- Datum, mm: z = 0 on the circuit board's underside, origin at its middle, nose toward -y. Floor at z = -12.
- Closes a toy quadcopter from below; encloses the cell, holds motors and guards.
- Seam outline: X, flanks at 10.8, ends 18.8 wide at y = ±13.2, 8.9 rounds on motors.
- Motors: 6.0 cans at (±16.8, ±16.8), ending at z = -7.8; leads rise 3.5-4.3 inward.
- Cell: 15 x 20.4, centred, z = -1.5 to -9; swells 0.75.
- Screws 1.2 x 4, heads 2.3, at (±11, ±11), tips at z = 3.2.
- Nose neck: 5.2, axis z = -0.25.
- Tail socket: 4.25 x 3.4, tabs 7.25 wide; lamp at x = 5.3.
- Arm lamps: 6.8 inward from the motors, 3.3 aside toward nose or tail.
- Guard rings: bore 8.14, top z = -1, barb outward at z = -2.2, reaching in to radius 3.73; 17 N pulls them off.
- Motors and cell need air.
- 200,000 yearly.

This piece encloses the cell, grips four motors and carries four guards, so it is one ABS injection moulding with 0.9 mm general walls. It pulls straight along z: vents and slots form where the mould halves shut on each other, and the side windows are open toward the seam.

The tub's floor is 9.8 mm below the board, which leaves 0.8 mm for the cell to swell. Fourteen vents run round its edges.

Each motor cup is 8.1 mm outside at the top and tapers by 0.6 degrees, for draft and for the guard's ring. Ribs grip the can's end, and four ledges stand 0.15 mm below it. Three slots cool the motor. A fourth, 3.2 mm wide, lets the leads up and ends round, 4.6 mm inward, where a sharp corner would raise the stress in the arm. A 2.4 mm notch in each cup takes the guard's barb.

The screw heads seat at z = -0.8, deep in 2.9 mm wells. A foot under each cup reaches the floor.

The part in build123d (millimetres):

```python
"""Lower shell."""

import functools
import math
from bisect import bisect
from itertools import accumulate
from build123d import *

SPACING = 33.6  # between neighbouring rotor axes
HALF = SPACING / 2
ARM = math.hypot(HALF, HALF)  # middle to rotor axis
WALL = 0.9
BOARD_Z = 12
MOTOR_D = 6
MOTOR_L = 12
MOTOR_Z = 16.2  # front face; like BOARD_Z, it counts from the floor
WAIST, SCOOP = 10.8, 11.6  # middle to the hollow of the flanks, and to that of nose and tail
ARM_FLARE = 0.28  # how much the arms stay wider than a hyperbola
ARM_END = 26  # the arms run out inside the pods
SUNK = 0.4  # the domes' widest line lies this far beyond the seam, which gives them draft
BROW_END, BROW_HALF, BROW_EDGE, BROW_DRAFT = 13.2, 9.4, 1.1, 2
POD_D = 8.9
BELLY_CROWN, BELLY_ARM, BELLY_BROW = 4.6, 2.6, 4.8
TUB_W, TUB_L, TUB_DEEP, TUB_CORNER, TUB_EDGE, TUB_DRAFT = 18.6, 23.8, 10.7, 2.5, 2.1, 1.5  # leaves a tenth of the cell's thickness for swelling
VENTS, VENT_PITCH, VENT_W, VENT_X, VENT_HIGH = 7, 2.8, 1.7, 1, 4.7  # they run round the tub's edges
CUP_STEP, CUP_D, CUP_DEEP = 1, 8.1, 10.7
CUP_BORE, CUP_DRAFT = 6.1, 0.6
LEDGE_W, LEDGE_R, LEDGE_PLAY = 1.1, 2.3, 0.15  # four ledges back the can's rim while a propeller is pressed on
GRIP_D, GRIP_TOP = MOTOR_D - 0.04, 2  # four ribs of the split cup grip the can's rim, more lightly than the upper shell grips its top
SLOT_W, SLOT_TOP = 2.6, 4.3  # cooling slots
LEAD_SLOT_W, LEAD_SLOT_END, LEAD_SLOT_CORNER = 3.2, 4.6, 1.4  # way of the motor leads, into which the hollow of the arm funnels them; it ends round in the arm's keel
WINDOW_W, WINDOW_DEEP = 3.2, 1.5  # each arm's LED shines out toward nose or tail
FOOT_D, FOOT_TIP_D = 1.8, 1.3
SCREW_AT = 11
SCREW_SEAT, SCREW_HOLE_D, SCREW_WELL_D, WELL_BOSS_D = 0.8, 1.5, 2.9, 4.5  # the seat leaves two screw diameters of thread in the upper shell's boss
NECK_D = 5.2
LEG_T = 0.5
NOSE_Z = BOARD_Z - LEG_T / 2  # the lamp's legs lie flat under the board
BARB_OUT = 0.32
BARB_Z = -1.2
BARB_LAND = 0.2
BARB_HOLD = 25
BARB_NOTCH_W = 2.4
ARM_LED_IN, ARM_LED_SIDE, ARM_LED_TURN = 6.8, 3.3, 10  # underneath, along the arm's edge
SOCKET_W = 4.25
SOCKET_H = 3.4
SOCKET_TAB_W, SOCKET_TAB_L, SOCKET_TAB_IN = 1.5, 2.8, 1.8  # two soldered tabs take the plug's push
TAB_PLAY, TAB_RELIEF_DEEP = 0.4, 0.5  # the lower shell's rim keeps clear of the tabs wherever the board floats
SOCKET_Y = BROW_END - 0.6  # its mouth
CHARGE_LED_AT, CHARGE_WINDOW_W, CHARGE_WINDOW_DEEP = (5.3, 12.25), 1.8, 1.1  # beside the socket
ROTORS = {"front left": (1, -1, -1, 64), "front right": (-1, -1, 1, 140), "rear right": (-1, 1, -1, 41), "rear left": (1, 1, 1, 139)}
HIGH = (Align.CENTER, Align.CENTER, Align.MAX)


def tan(degrees):
    return math.tan(math.radians(degrees))


def polar(radius, degrees):
    return Vector(radius, 0).rotate(Axis.Z, degrees)


def pods():
    """The four rotor axes, each with +x pointing outward."""
    return PolarLocations(ARM, 4, 45)


def screws():
    return GridLocations(2 * SCREW_AT, 2 * SCREW_AT, 2, 2)


def turned(profile):
    """A solid of revolution about z from (radius, z) or (radius, z, corner radius) points."""
    with BuildPart(mode=Mode.PRIVATE) as solid:
        with BuildSketch(Plane.XZ) as section:
            Polygon(*[p[:2] for p in profile], align=None)
            for r, z, corner in (p for p in profile if len(p) == 3):
                fillet(section.vertices().sort_by_distance((r, z, 0))[0], corner)
        revolve(axis=Axis.Z)
    return solid.part


def fullness(x, y, wall):
    """1 on the crests of the X-shaped body, falling to 0 on its outline."""
    r = math.hypot(x, y)
    hollow = WAIST if abs(x) > abs(y) else SCOOP
    span = hollow**2 + ARM_FLARE * max(r - hollow, 0) ** 2 - wall * (2 * r + wall)
    return 1 - ((x * x - y * y) / span) ** 2 - (r / (ARM_END - wall)) ** 24


@functools.cache
def plan(wall=0):
    """Points at even steps round the X: hollow flanks that run out into four arms."""
    points = []
    for start in range(0, 360, 45):
        fine = []
        for step in range(361):
            way, near, far = polar(1, start + step / 8), 0, ARM_END
            while far - near > 1e-6:
                r = (near + far) / 2
                near, far = (r, far) if fullness(way.X * r, way.Y * r, wall) > 0 else (near, r)
            fine.append(way * near)
        run = [0, *accumulate((b - a).length for a, b in zip(fine, fine[1:]))]
        for s in (run[-1] * k / 10 for k in range(10)):
            i = bisect(run, s) - 1
            points.append(fine[i] + (fine[i + 1] - fine[i]) * ((s - run[i]) / (run[i + 1] - run[i])))
    return points


def closed(points):
    return Wire(Edge.make_spline(points, periodic=True, parameters=list(range(len(points) + 1))))


@functools.cache
def dome(crown, arm, side, wall=0):
    """The X-shaped dome above (side 1) or below (-1) the seam, lofted through ever smaller copies of its plan; with wall, the room in it."""

    def height(p):
        crest = arm + (crown - arm) * (1 + math.cos(math.pi * p.length / (ARM + 4))) / 2
        return (crest + SUNK - wall) * math.sqrt(max(fullness(p.X, p.Y, wall), 0)) - SUNK

    rings = [[(p.X, p.Y, -side * SUNK) for p in plan(wall)]]
    for size in (0.99, 0.96, 0.91, 0.84, 0.75, 0.65, 0.54, 0.42, 0.3, 0.18):
        rings.append([(p.X * size, p.Y * size, side * height(p * size)) for p in plan(wall)])
    rings.append([(p.X * 0.05, p.Y * 0.05, side * (crown - wall)) for p in plan(wall)])
    return Solid.make_loft([closed(ring) for ring in rings])


@functools.cache
def brow(high, side, wall=0):
    """The arched shelf that fills the hollows at nose and tail; with wall, the room in it."""
    with BuildPart(mode=Mode.PRIVATE) as shelf:
        with BuildSketch(Plane.XZ):
            with Locations((0, -side * SUNK)):
                Ellipse(BROW_HALF - wall, high + SUNK - wall)
        extrude(amount=BROW_END + 1, both=True)
        for end in (1, -1):
            split(bisect_by=Plane((0, end * (BROW_END - wall), 0), z_dir=(0, -end, -side * tan(BROW_DRAFT))))
        fillet([e for face in shelf.faces().filter_by(GeomType.PLANE) for e in face.edges()], BROW_EDGE - wall)
        split(bisect_by=Plane((0, 0, -side * SUNK / 2), z_dir=(0, 0, side)))
    return shelf.part


def neck_notch(seam_z, side):
    """The seat of the barrel's neck in a shell's front wall, open toward the seam."""
    with BuildPart(mode=Mode.PRIVATE) as notch:
        with BuildSketch(Plane.XZ.offset(BROW_END - 1.5)):
            with Locations((0, NOSE_Z - seam_z - side)):
                SlotCenterToCenter(2, NECK_D + 0.2, rotation=90)
        extrude(amount=2)
    return notch.part


def tail_notch(width, high, side):
    """An opening in a shell's rear wall, open toward the seam."""
    with BuildPart(mode=Mode.PRIVATE) as notch:
        with BuildSketch(Plane.XZ.offset(-BROW_END - 0.5)):
            with Locations((0, side * (high - 1) / 2)):
                RectangleRounded(width, high + 1, 0.2)
        extrude(amount=2)
    return notch.part


def tub(wall=0):
    """The cell's tub"""
    with BuildPart(mode=Mode.PRIVATE) as box:
        with BuildSketch(Plane.XY.offset(0.1)):
            RectangleRounded(TUB_W - 2 * wall, TUB_L - 2 * wall, TUB_CORNER - wall)
        extrude(amount=wall - TUB_DEEP - 0.1, taper=TUB_DRAFT)
        fillet(box.edges().group_by(Axis.Z)[0], TUB_EDGE - wall)
    return box.part


@functools.cache
def lower_skin():
    with BuildPart() as skin:
        add(dome(BELLY_CROWN, BELLY_ARM, -1))
        add(brow(BELLY_BROW, -1))
        add(tub())
        with pods():  # ring, tapered cup on which the guard's collar seats, foot
            add(turned([(0, 1), (POD_D / 2 + 0.04, 1), (POD_D / 2 - 0.04, -CUP_STEP), (CUP_D / 2, -CUP_STEP),
                        (CUP_D / 2 - (CUP_DEEP - CUP_STEP) * tan(CUP_DRAFT), -CUP_DEEP, 0.6), (FOOT_D / 2, -CUP_DEEP), (FOOT_TIP_D / 2, -BOARD_Z, 0.4), (0, -BOARD_Z)]))
        split(bisect_by=Plane.XY, keep=Keep.BOTTOM)
    return skin.part


def cup_room():
    """The bore of one motor cup, with its ledges and gripping ribs"""
    floor, ledge = WALL - CUP_DEEP, MOTOR_Z - MOTOR_L - BOARD_Z - LEDGE_PLAY
    mouth = CUP_BORE / 2 - floor * tan(CUP_DRAFT)
    with BuildPart(mode=Mode.PRIVATE) as rib:
        for z, crest in ((floor - 0.1, GRIP_D / 2 - (ledge - floor) * tan(CUP_DRAFT)), (-GRIP_TOP, GRIP_D / 2 - (ledge + GRIP_TOP) * tan(CUP_DRAFT)), (1.2 - GRIP_TOP, mouth + 0.1)):
            with BuildSketch(Plane.XY.offset(z)), Locations((crest, 0)):
                Rectangle(mouth + 0.3 - crest, LEDGE_W - 0.2 - 2 * (z - floor) * tan(CUP_DRAFT), align=(Align.MIN, Align.CENTER))
        loft(ruled=True)
        with Locations((LEDGE_R + 0.6, 0, ledge)):
            Box(1.2, LEDGE_W, 2, align=HIGH)
    with BuildPart(mode=Mode.PRIVATE) as bore:
        add(turned([(0, 1), (mouth + 0.25, 1), (mouth + 0.25, -0.1), (mouth, -0.5), (CUP_BORE / 2, floor, 0.25), (0, floor)]))
        with PolarLocations(0, 4, 45):
            add(rib.part, mode=Mode.SUBTRACT)
    return bore.part


@functools.cache
def lower_room():
    with BuildPart() as room:
        add(dome(BELLY_CROWN, BELLY_ARM, -1, WALL))
        add(brow(BELLY_BROW, -1, WALL))
        add(tub(WALL))
        with screws():  # bosses round the screws' wells
            Cone(WELL_BOSS_D / 2 + 0.08, WELL_BOSS_D / 2, BELLY_CROWN, align=HIGH, mode=Mode.SUBTRACT)
        with pods():
            add(cup_room())
    return room.part


def barb_notches():
    """One in each cup, open toward the seam; the sloping underside of a guard's barb bears on the edge of its floor"""
    deep = CUP_STEP - BARB_Z + BARB_LAND / 2 + BARB_OUT / tan(BARB_HOLD)
    with BuildPart(mode=Mode.PRIVATE) as notches:
        with BuildSketch(Plane.XY.offset(-deep)):
            with pods(), Locations((CUP_D / 2, 0)):
                Rectangle(3, BARB_NOTCH_W)
        extrude(amount=deep + 0.5, taper=-1)
    return notches.solids()


def led_windows():
    """One in the side of each arm, open toward the seam"""
    with BuildPart(mode=Mode.PRIVATE) as windows:
        with BuildSketch(Plane.XY.offset(-WINDOW_DEEP)):
            with Locations(*[arm_led(name) for name in ROTORS]):
                Rectangle(WINDOW_W, 2.2)
        extrude(amount=WINDOW_DEEP + 0.5, taper=-1)
    return windows.solids()


def tab_relief():
    """Room for the socket's tabs in the inner edge of the rear wall, open toward the seam"""
    with BuildPart(mode=Mode.PRIVATE) as relief:
        with BuildSketch(Plane.XY.offset(-TAB_RELIEF_DEEP)), Locations((0, SOCKET_Y - SOCKET_TAB_IN)):
            RectangleRounded(SOCKET_W + 2 * (SOCKET_TAB_W + TAB_PLAY), SOCKET_TAB_L + 2 * TAB_PLAY, 0.2)
        extrude(amount=TAB_RELIEF_DEEP + 0.5, taper=-1)
    return relief.part


def lower_notches():
    charge_window = Pos(CHARGE_LED_AT[0], 0) * tail_notch(CHARGE_WINDOW_W, CHARGE_WINDOW_DEEP, -1)
    return [neck_notch(BOARD_Z, -1), tail_notch(SOCKET_W + 0.6, SOCKET_H + 0.2, -1), tab_relief(), charge_window, *barb_notches(), *led_windows()]


def cup_slots():
    """Three cooling slots and the lead slot of one cup, all open from below"""
    with BuildPart(mode=Mode.PRIVATE) as slots:
        with BuildSketch(Plane.XY.offset(-SLOT_TOP)):
            with PolarLocations(CUP_BORE / 2 + 0.9, 3, -90, 270):
                Rectangle(2.4, SLOT_W)
        extrude(amount=SLOT_TOP - CUP_DEEP - 0.5, taper=-1)
        with BuildSketch(Plane.XY.offset(-1)) as way:
            inner = CUP_BORE / 2 - 0.6
            with Locations((-(inner + LEAD_SLOT_END) / 2, 0)):
                Rectangle(LEAD_SLOT_END - inner, LEAD_SLOT_W)
            fillet(way.vertices().group_by(Axis.X)[0], LEAD_SLOT_CORNER)
            fillet(way.vertices().group_by(Axis.X)[-1], 0.2)
        extrude(amount=0.5 - CUP_DEEP, taper=-0.6)
    return slots.solids()


def lower_holes():
    """Vents, screw wells and cup slots"""
    with BuildPart(mode=Mode.PRIVATE) as holes:
        with BuildSketch(Plane.XY.offset(VENT_HIGH - TUB_DEEP)):
            with GridLocations(2 * VENT_X + TUB_W / 2, VENT_PITCH, 2, VENTS):
                SlotOverall(TUB_W / 2, VENT_W)
        extrude(amount=-VENT_HIGH - 0.3, taper=-1)
        with screws():
            add(turned([(0, 0), (SCREW_HOLE_D / 2, 0), (SCREW_HOLE_D / 2, -SCREW_SEAT), (SCREW_WELL_D / 2, -SCREW_SEAT), (SCREW_WELL_D / 2 + 0.05, -BELLY_CROWN), (0, -BELLY_CROWN)]))
        with pods():
            add(cup_slots())
    return holes.solids()


def at_rotor(name, z, turn=0):
    x, y = ROTORS[name][:2]
    return Location((x * HALF, y * HALF, z), turn)


def outward(name):
    x, y = ROTORS[name][:2]
    return math.degrees(math.atan2(y, x))


def on_arm(name, inward, aside, z):
    """A point of an arm, measured from its rotor axis."""
    return (at_rotor(name, z, outward(name)) * Location((-inward, aside, 0))).position


def plus_side(name):
    """The side of an arm on which its motor's plus lead lands: the one toward the flank."""
    return -ROTORS[name][0] * ROTORS[name][1]


def arm_led(name):
    """The place of an arm's LED, with x along the edge that looks toward nose or tail."""
    side = -plus_side(name)
    return Location(on_arm(name, ARM_LED_IN, side * ARM_LED_SIDE, 0), outward(name) - side * ARM_LED_TURN)


with BuildPart() as shell:
    add(lower_skin())
    add(lower_room(), mode=Mode.SUBTRACT)
    add(lower_notches(), mode=Mode.SUBTRACT)
    add(lower_holes(), mode=Mode.SUBTRACT)

result = shell.part
```
